- Upright partition across a sweeper's battery rack. Three of them bound two closed bays and the rear of an open front bay, and hold up the rack's top.
- Shelf below and top above are steel, 221 mm apart. Datum: the shelf's upper face and the machine's centre plane.
- The partitions stand 176 mm apart, middle to middle.
- Batteries: 168 mm wide, 211 mm high, 13.75 kg. One lies on each side of the centre plane, from 50 to 310 mm out, and slides out sideways.
- A lengthwise plate meets each partition on the centre plane.
- Loads: 16 kg of electronics on the top; in a 3 g jolt, two batteries lean on one partition with 810 N.
- Nothing may stand out past the batteries' outer faces.
- Needed: 300 a year.

The bay's width decides the thickness. Of 176 mm the battery needs 168, and 2 mm sheet leaves 6 mm for sliding it in. Mild steel, cut flat by laser and welded to shelf and top, does the job without folds that would eat into that play.

The sheet is 610 mm wide and ends 5 mm inside the batteries' outer faces. Two windows of 240 × 164 mm take out weight where nothing bears. A leaning battery still meets the frame on three sides: 30 mm along its foot, 17 mm along its upper edge and 40 mm at its outer end.

The middle post is 50 mm wide, so the lengthwise plate meets solid metal. The three posts carry the electronics straight down to the shelf. Window corners are rounded at 25 mm.

The model, in OpenSCAD:

```openscad
/* Rack divider. x = 0 is the machine's centre plane; z = 0 is the floor, 636 below the shelf's upper face. */

$fn = 96;

SIDES = [1, -1];

BATTERY_FACE = 310;
RACK_TOP = 860;
SHELF_Z = 633;
SHELF_TOP = SHELF_Z + 3;
THICKNESS = 2;

module plate(u0, u1, v0, v1) {
    translate([min(u0, u1), v0])
        square([abs(u1 - u0), v1 - v0]);
}

module window(u0, u1, v0, v1, radius) {
    offset(r = radius)
        offset(delta = -radius)
            plate(u0, u1, v0, v1);
}

module divider() {
    rotate([90, 0, 0])
        linear_extrude(height = THICKNESS, center = true)
            difference() {
                plate(5 - BATTERY_FACE, BATTERY_FACE - 5, SHELF_TOP, RACK_TOP - 3);
                for (s = SIDES)
                    window(s * 25, s * (BATTERY_FACE - 45), SHELF_TOP + 30, RACK_TOP - 30, 25);
            }
}

divider();
```
